- Cross tube on which one drive wheel's suspension arms swing. A second one, of the same shape, comes from the robot's other side, and the two meet end to end.
- Datum: the robot's middle plane, measured along the tube's axis.
- Two arms with 32 mm holes sit at 104 to 109 and 200 to 204 mm. They are welded to the tube, which turns with them.
- Outer end: a plug with a 25.1 mm shank and a 4 mm head, whose face lies at 208.8.
- Inner end: a plain bush 28 outside and 50 long, from 8 to 58, turns on a pin shared by both tubes. The pin's 27.5 mm collar almost fills the space between the two bushes.
- The tubes must turn freely against each other by 18 degrees each way, then stop and pass on 53 N m.
- Bending at the inner end: 1,500 N × 105 mm = 158 N m.
- Outdoors, under the body; 400 a year.

Arms, plug and bush leave little to choose in diameter: stock steel tube of 31.75 × 3.175 mm fits the arms' holes and takes the plug in its 25.4 mm bore. It is sawn 210.8 mm long, and its inner end is bored to 28 mm for the bush. That leaves a 1.9 mm wall, where 158 N m on 1,240 mm³ gives 127 MPa, well below the 355 MPa yield.

The stop is milled into the same end, so it needs no extra piece. Two notches of 108 degrees leave two claws of 72 degrees, which gives the 18 degrees of play each way. The claws overlap those of the opposite tube by 12 mm and stay 2 mm clear of its notch floor. At the stop, 53 N m puts about 1,770 N on each of two flanks of 12 × 1.9 mm, or 79 MPa.

CAD program (FreeCAD, mm):

```python
"""Pivot tube. z = 0 in the robot's middle. Its claws lie loose between those of the other tube; they are the roll stop, which holds the body up across a steep slope."""

import math
import FreeCAD as App
import Part
from FreeCAD import Vector

FRAME_Y = 210  # inside the side plates
SWING = 17
BUSH_PLAY = 1.2
PIVOT_TUBE_D = 31.75
PIVOT_TUBE_T = 3.175
PIVOT_PLUG_HEAD = 4
CENTRE_BUSH = (28, 1.5, 50)  # ISO 3547, in each tube's inner end: diameter, wall, length
CLAW_LAP, CLAW_GAP, CLAW_PLAY, CLAW_ANGLES = 12, 2, SWING + 1, (45, 225)  # the tubes' claws meet only when the wheels stand over 50 apart in height


def sin(degrees):
    return math.sin(math.radians(degrees))


def cos(degrees):
    return math.cos(math.radians(degrees))


def polar(radius, angle):
    return radius * cos(angle), radius * sin(angle)


def tube(diameter, wall, length):
    stock = Part.makeCylinder(diameter / 2, length)
    return stock.cut(Part.makeCylinder(diameter / 2 - wall, length))


PIVOT_PLUG_Y = FRAME_Y - BUSH_PLAY
CLAW_ROOT_Y = CLAW_LAP / 2 + CLAW_GAP


def claw_notch():
    """The room between a tube's two claws, for one claw of the other tube and its play both ways."""
    middle, half = sum(CLAW_ANGLES) / 2, (90 + CLAW_PLAY) / 2
    corners = [Vector(0, 0, 0)]
    corners += [Vector(*polar(1.5 * PIVOT_TUBE_D, middle + turn), 0) for turn in (-half, 0, half)]
    return Part.Face(Part.makePolygon(corners + corners[:1]))


tip, seat, floor = -CLAW_LAP / 2, CENTRE_BUSH[0] / 2, CLAW_ROOT_Y + CENTRE_BUSH[2]
pivot = tube(PIVOT_TUBE_D, PIVOT_TUBE_T, PIVOT_PLUG_Y - PIVOT_PLUG_HEAD - tip).translated(Vector(0, 0, tip))
pivot = pivot.cut(Part.makeCylinder(seat, floor - tip, Vector(0, 0, tip)))
pivot = pivot.cut(Part.makeCone(seat + 0.5, seat, 0.5, Vector(0, 0, tip)))
notch = claw_notch().translated(Vector(0, 0, tip)).extrude(Vector(0, 0, CLAW_ROOT_Y - tip))
for i in range(len(CLAW_ANGLES)):
    pivot = pivot.cut(notch.rotated(Vector(0, 0, 0), Vector(0, 0, 1), i * 360 / len(CLAW_ANGLES)))

result = pivot
Part.show(result)
```
